- Carries refrigerant vapour from one cooling-coil circuit into the collecting pipe of an air conditioner.
- Datum: the mouth of the coil tube; distances run along the stub's axis, away from the coil.
- The coil tube ends in a bell of 9.6 mm bore, at least 7 mm deep.
- The collecting pipe stands across the axis: 28 mm outside, 1.5 mm wall, with its near side 47 mm from the mouth. It has a 9.6 mm hole for the stub.
- Both joints are made with a torch and must be tight to R-410A at 34.5 bar.
- Vapour must pass freely along the collecting pipe.
- Cold and wet outside.
- Four per unit, 12,000 a year.

It is a straight piece of copper tube, sawn to length and tumbled to take off the burrs. Copper brazes readily to the copper on both sides.

The outside is 9.52 mm, a standard tube size that leaves 0.08 mm across the diameter in the 9.6 mm holes for braze to creep into. With a 0.5 mm wall, 34.5 bar gives a hoop stress of 3.45 × 8.52 / (2 × 0.5) = 29 MPa.

The length is 58 mm: 7 mm in the bell, 47 mm free and 4 mm into the collecting pipe. Those 4 mm pass the 1.5 mm wall and stand 2.5 mm inside, so braze doesn't run over the end, while most of the 25 mm bore stays open. The free 47 mm gives the torch room to heat one joint without melting the other.

The part in OpenSCAD (millimetres):

```openscad
// Header stub. Z = 0 is its end in the bell, 7 mm inside the coil tube's mouth; +Z runs to the collecting pipe.

$fn = 96;
eps = 0.01;

T = 1;
FRAME_X = 36;
TUBE_D = 9.52;
FINNED = 1308;
COIL_X = [FRAME_X - FINNED / 2, FRAME_X + FINNED / 2];
STUB_WALL = 0.5;
LAP = 7;
STICK_OUT = 10;
TUBE_END = COIL_X[0] - T - STICK_OUT;
HEADER_D = 28;
HEADER_X = -690;
STUB_L = TUBE_END + LAP - (HEADER_X + HEADER_D / 2 - 4);
d = TUBE_D;
wall = STUB_WALL;
length = STUB_L;

difference() {
    cylinder(d = d, h = length);
    translate([0, 0, -eps])
        cylinder(d = d - 2 * wall, h = length + 2 * eps);
}
```
